This part carries a 40 kg spinning weapon shell on a fixed mast, at up to 980 rpm. One a year.

Zero is the underside of the lower bearing; heights go up.
- Two taper roller bearings, 50 × 90 × 21.75 mm, cups 17 mm wide: undersides at 0 and 130. The lower cup is pushed up against its stop, the upper one down.
- Seals 60 × 90 × 8 mm at −11 to −3 and 174 to 182.
- Belt pulley from below, face at −16: spigot 89.9 mm across and 4 mm high, six M8 on 107 mm, first at 0 degrees.
- Shell from above: clamp ring seated at 155, bore 110.5 mm; cap, bore 110 mm, up to 182. Eight M10 on 150 mm, first at 22.5 degrees, and an 8 mm dowel at radius 75 mm, at 90 degrees.

Drive torque is 55 N m. A knock brings 13 kN sideways and 4.6 kN m of tilting at the shell's seat.

Tilting governs. On a 150 mm circle, 4.6 kN m pulls the worst of eight M10 bolts with 4M/(nD) = 15 kN. The bolts therefore come up from below through a 14 mm flange, where their heads take the pull and the tapped holes only keep them in place. The flange is 176 mm across, which seats those heads.

The material is 7075-T6: strong enough for this flange, and far lighter than steel. The hub is turned from bar.

The cups turn with the hub, so their seats are 89.95 mm, a press fit. Between them the bore narrows to 83 mm, which leaves a 3.5 mm shoulder for each cup. The same seat diameter runs out to both ends and takes the seals and the pulley's spigot.

Below, the foot widens to 124 mm. The M8 threads on 107 mm then have 4.5 mm of metal on both sides. A 109.94 mm spigot on top centres the cap.

CAD program (FreeCAD, mm):

```python
"""Hub. z = 0 is its underside, 16 below that of the lower bearing; names in _Z are heights above the floor."""

import math
import FreeCAD as App
import Part
from FreeCAD import Vector

DOWN = Vector(0, 0, -1)
PITCH = {3: 0.5, 4: 0.7, 5: 0.8, 6: 1, 8: 1.25, 10: 1.5, 12: 1.75}  # ISO 261 coarse
TAP_DRILL = {3: 2.5, 4: 3.3, 5: 4.2, 6: 5, 8: 6.8, 10: 8.5, 12: 10.2}
DRILL_POINT = 118


def polar(radius, angle, centre=(0, 0)):
    return centre[0] + radius * math.cos(math.radians(angle)), centre[1] + radius * math.sin(math.radians(angle))


def circle_of(diameter, count, first=0, centre=(0, 0)):
    return [polar(diameter / 2, first + 360 * k / count, centre) for k in range(count)]


CONE_Z = 421  # underside of the flat top of the shell's conical sheet, which is clamped between the clamp ring (CROWN) and the cap
CONE_T = 3.04
CAP_T = 12
CAP_Z = CONE_Z + CONE_T
TOP_Z = CAP_Z + CAP_T
SPIGOT_D = 110
STUD_CIRCLE, STUD_COUNT, STUD_FIRST = 150, 8, 22.5
STUDS = circle_of(STUD_CIRCLE, STUD_COUNT, STUD_FIRST)
CROWN_T = 12
CROWN_Z = CONE_Z - CROWN_T
HUB_DOWEL_AT = polar(STUD_CIRCLE / 2, 90)
HUB_DOWEL_D = 8
TAPER_OD = 90
TAPER_T = 21.75
BEARING_Z, BEARING_SPAN = 254, 130  # underside of the lower bearing, and on to the upper one
HUB_Z, HUB_D, HUB_BORE = 238, 102, 83
HUB_FOOT_D, HUB_FOOT_H, HUB_WAIST = 124, 24, 48
HUB_FLANGE_D, HUB_FLANGE_T = 176, 14
SPIGOT_PLAY = 0.06
CUP_SEAT = TAPER_OD - 0.05
HUB_H, HUB_SEAT = TOP_Z - HUB_Z, CROWN_Z - HUB_Z
LOWER_CUP, UPPER_CUP = BEARING_Z + TAPER_T - HUB_Z, BEARING_Z + BEARING_SPAN - HUB_Z
PULLEY_SCREWS, PULLEY_THREAD = circle_of(107, 6), 14
HUB_OUTSIDE = [(HUB_FOOT_D, 0, 1), (HUB_FOOT_D, HUB_FOOT_H), (HUB_D, HUB_WAIST), (HUB_D, HUB_SEAT - HUB_FLANGE_T, 3), (HUB_FLANGE_D, HUB_SEAT - HUB_FLANGE_T, 1),
               (HUB_FLANGE_D, HUB_SEAT, 1), (SPIGOT_D - SPIGOT_PLAY, HUB_SEAT), (SPIGOT_D - SPIGOT_PLAY, HUB_H, 1)]
HUB_INSIDE = [(CUP_SEAT, 0, 1), (CUP_SEAT, LOWER_CUP), (HUB_BORE, LOWER_CUP), (HUB_BORE, UPPER_CUP), (CUP_SEAT, UPPER_CUP), (CUP_SEAT, HUB_H, 1)]
DOWEL_FIT = 0.02


def chamfered(corners):
    """The points of a closed outline whose corners (x, y) or (x, y, chamfer) are given in order."""
    points = []
    for k, (x, y, *size) in enumerate(corners):
        for other in (corners[k - 1], corners[(k + 1) % len(corners)]) if size else ():
            share = size[0] / math.dist((x, y), other[:2])
            points.append((x + (other[0] - x) * share, y + (other[1] - y) * share))
        if not size:
            points.append((x, y))
    return points


def half_section(outside, inside=None):
    """The outline (r, z) that a turned piece is revolved from."""
    inside = inside or [(0, outside[0][1]), (0, outside[-1][1])]
    return chamfered([(d / 2, *rest) for d, *rest in outside + inside[::-1]])


def blind_hole(d, depth, pilot=None, pilot_depth=None):
    """The room of a drilled hole with its point, from z = 0 down; a thread of diameter d runs into a deeper pilot."""
    pilot, pilot_depth = pilot or d, pilot_depth or depth
    room = Part.makeCylinder(d / 2, depth, Vector(0, 0, 0), DOWN)
    drilled = Part.makeCylinder(pilot / 2, pilot_depth, Vector(0, 0, 0), DOWN)
    point = Part.makeCone(pilot / 2, 0, pilot / 2 / math.tan(math.radians(DRILL_POINT / 2)), Vector(0, 0, -pilot_depth), DOWN)
    return room.fuse(drilled).fuse(point).removeSplitter()


def tapped_hole(d, depth):
    return blind_hole(d, depth, TAP_DRILL[d], depth + 2 * PITCH[d])


thread = tapped_hole(8, PULLEY_THREAD)
outline = [Vector(r, 0, z) for r, z in half_section(HUB_OUTSIDE, HUB_INSIDE)]
profile = Part.Face(Part.makePolygon(outline + outline[:1]))
hub = profile.revolve(Vector(0, 0, 0), Vector(0, 0, 1), 360)

holes = [Part.makeCylinder(10 / 2, HUB_FLANGE_T + 1, Vector(x, y, HUB_SEAT), DOWN) for x, y in STUDS]
holes.append(Part.makeCylinder((HUB_DOWEL_D - DOWEL_FIT) / 2, HUB_FLANGE_T + 1, Vector(*HUB_DOWEL_AT, HUB_SEAT), DOWN))
upside_down = App.Rotation(Vector(1, 0, 0), 180)
for x, y in PULLEY_SCREWS:
    holes.append(thread.transformed(App.Placement(Vector(x, y, 0), upside_down).toMatrix()))

result = hub.cut(holes).removeSplitter()
Part.show(result)
```
